Arcs in a sealed SF6 breaker pole leave corrosive by-products, which a sachet of molecular sieve in the bottom lid takes up; a cover must keep the sachet in its pocket and still let the gas reach it. Measured down from the lid's inner face, there is a round recess 84 mm across and 2 mm deep, then the pocket, 74 mm across, down to 12 mm; the sachet fills the lower 10 mm. Live parts at up to 4.76 kV move above the lid, so nothing may stand proud of its face, and the gas, normally at 1.5 bar, can rise to 6 bar in a fault. The yearly number is 1,200.

A flat perforated disc does this job. It is 83.6 mm across, so it drops into the recess with 0.2 mm all round and rests on a ledge 4.8 mm wide. The sheet is 1.5 mm thick. At 2 mm the bare laminate would end flush with the lid, but some 0.05 mm of paint on each face and 0.1 mm of glue on the ledge would lift it about 0.2 mm proud, which isn't allowed. At 1.5 mm, painted and glued, the disc ends about 0.3 mm below the lid's face.

G10 laminate is chosen because a metal disc would be a conductor at no fixed potential under live parts. It is laser cut, and epoxy paint then seals faces and edges, since arced SF6 etches bare glass fibre. The charred edge that a laser leaves is acceptable here, as the disc doesn't insulate one live part from another.

Eighteen holes of 4 mm, six on a radius of 14 mm and twelve on 28 mm, open 18 × 12.6 = 226 mm² to the gas. They also let the pressure even out on both sides, so a fault doesn't press the disc into the pocket. At least 10 mm of laminate remains between holes, and all of them lie over the sachet, clear of the ledge that the disc is glued to.

The part in build123d (millimetres):

```python
"""Sieve screen. z = 0 is its underside, on the ledge 2 mm below the lid's inner face; z points up, toward that face."""

from math import cos, radians, sin
from build123d import *

def polar(r, angle):
    return Vector(r * cos(radians(angle)), r * sin(radians(angle)))


O = Vector(0, 0)
RIGHT = (1, 0, 0)
REAR = (0, 1, 0)
UP = (0, 0, 1)
THROUGH = (-1000, 1000)  # the span of a through cut
SCREEN_D = 84
SCREEN_T = 1.5  # paint and glue add 0.2, and the recess is 2 deep
SCREEN_HOLE = 4
SCREEN_RINGS = ((14, 6), (28, 12))


def circles(d, *places):
    with BuildSketch() as sketch:
        with Locations(*[Vector(p) for p in places or [O]]):
            Circle(d / 2)
    return sketch.sketch


ACROSS = {"x": (Plane.YZ, Vector(RIGHT)), "y": (Plane.XZ, Vector(REAR)), "z": (Plane.XY, Vector(UP))}


def pad(axis, sketch, start, end, mode=Mode.ADD):
    plane, way = ACROSS[axis]
    extrude(sketch.moved(Pos(way * min(start, end)) * plane.location), abs(end - start), dir=way, mode=mode)


def cut(axis, sketch, start=THROUGH[0], end=THROUGH[1]):
    pad(axis, sketch, start, end, Mode.SUBTRACT)


def drill(axis, d, *places, span=THROUGH):
    cut(axis, circles(d, *places), *span)


with BuildPart() as part:
    pad("z", circles(SCREEN_D - 0.4), 0, SCREEN_T)
    drill("z", SCREEN_HOLE, *[polar(r, 360 * i / n) for r, n in SCREEN_RINGS for i in range(n)])

result = part.part
```
